The shaft of a stepper motor, with a light fibre running through it. z = 0 is the motor's mounting face, positive to the rear.
- Output: round, 5 mm +0/−0.012, from z = −15 to the face; a hub clamps on it.
- Two ball bearings with 5 mm bores, tight on the shaft, at z = 1 to 6 and 20.2 to 25.2.
- Two toothed steel cores with 5.1 mm bores, at z = 9 to 12.5 and 13.7 to 17.2, must not slip at 0.13 N m. They are pressed on from opposite ends.
- Between them sits a ring magnet with a 5.4 mm bore, magnetised along the axis. The shaft must not short its field.
- The fibre sleeve is 2.5 mm across and passes from end to end.
- 28 N sideways at z = −15.
- The rear must stay inside z = 28. Dry air, no oil.
- 100,000 a year.

A plain steel shaft would bridge the magnet's two poles. Stainless 303 is practically non-magnetic, needs no plating in dry air and cuts freely on a bar lathe.

The 3 mm bore clears the sleeve and leaves a 1 mm wall. The worst bending is at the middle of the front bearing: 28 N × 18.5 mm on 10.7 mm³ gives 48 N/mm², low for this steel.

Three diameters do three jobs. The output end is 4.994 mm for the hub. The front bearing, with a bore of 4.992 to 5 mm, slides over it or needs a light push: at the limits the fit is from 0.012 mm loose to 0.008 mm tight. The journals are 5.006 mm, a light press in the bearings. Between them a knurled seat of 5.15 mm grips the 5.1 mm cores but passes through the magnet. It is 8.2 mm long, with a 0.3 mm lead at each end because the cores come from both sides. Grinding the whole length after knurling keeps the seats concentric. The shaft ends at z = 27.5, and the bore edges are broken for the fibre.

The model, in build123d:

```python
"""Shaft. z = 0 in the mounting face. The knurled seat of the cores lies between the two ground journals."""

from build123d import *

SHAFT_D, SHAFT_OUT = 5, 15
SHEET = 0.35
STATOR_SHEETS = 32  # in the stator, which lies between the motor's two end caps
CORE_SHEETS = 10  # in each of the two rotor cores
MAGNET_T = 1.2
SHAFT_BORE, SHAFT_CHAMFER, BORE_CHAMFER = 3, 0.5, 0.15  # the bore runs right through
OUTPUT_D, JOURNAL_D = SHAFT_D - 0.006, SHAFT_D + 0.006  # 5 h7 for the coupling, 5 m5 in the bearings
KNURL_D = 5.15
KNURL_LEAD = 0.3
ROTOR_END_GAP = 0.3  # between the front core and the front end cap, whose spigot reaches SPIGOT_H into the stator
FRONT_L, REAR_L = 7.6, 9.2
SPIGOT_H = 1.1
STACK_L = STATOR_SHEETS * SHEET
CORE_L = CORE_SHEETS * SHEET
ROTOR_L = 2 * CORE_L + MAGNET_T
STACK_END_AT = FRONT_L + STACK_L
BODY_L = STACK_END_AT + REAR_L
FRONT_BEARING_AT = 1
ROTOR_AT = FRONT_L + SPIGOT_H + ROTOR_END_GAP
SHAFT_END_AT = BODY_L - 0.5  # open to the rear

out, r, bore, seat, front, rear = OUTPUT_D / 2, JOURNAL_D / 2, SHAFT_BORE / 2, KNURL_D / 2, -SHAFT_OUT, SHAFT_END_AT
with BuildPart() as shaft:
    with BuildSketch(Plane.XZ):
        Polygon((bore, front + BORE_CHAMFER), (bore + BORE_CHAMFER, front), (out - SHAFT_CHAMFER, front), (out, front + SHAFT_CHAMFER),
                (out, 0), (r, FRONT_BEARING_AT / 2), (r, ROTOR_AT - KNURL_LEAD), (seat, ROTOR_AT), (seat, ROTOR_AT + ROTOR_L),
                (r, ROTOR_AT + ROTOR_L + KNURL_LEAD), (r, rear - SHAFT_CHAMFER), (r - SHAFT_CHAMFER, rear),
                (bore + BORE_CHAMFER, rear), (bore, rear - BORE_CHAMFER), align=None)
    revolve(axis=Axis.Z)

result = shaft.part
```
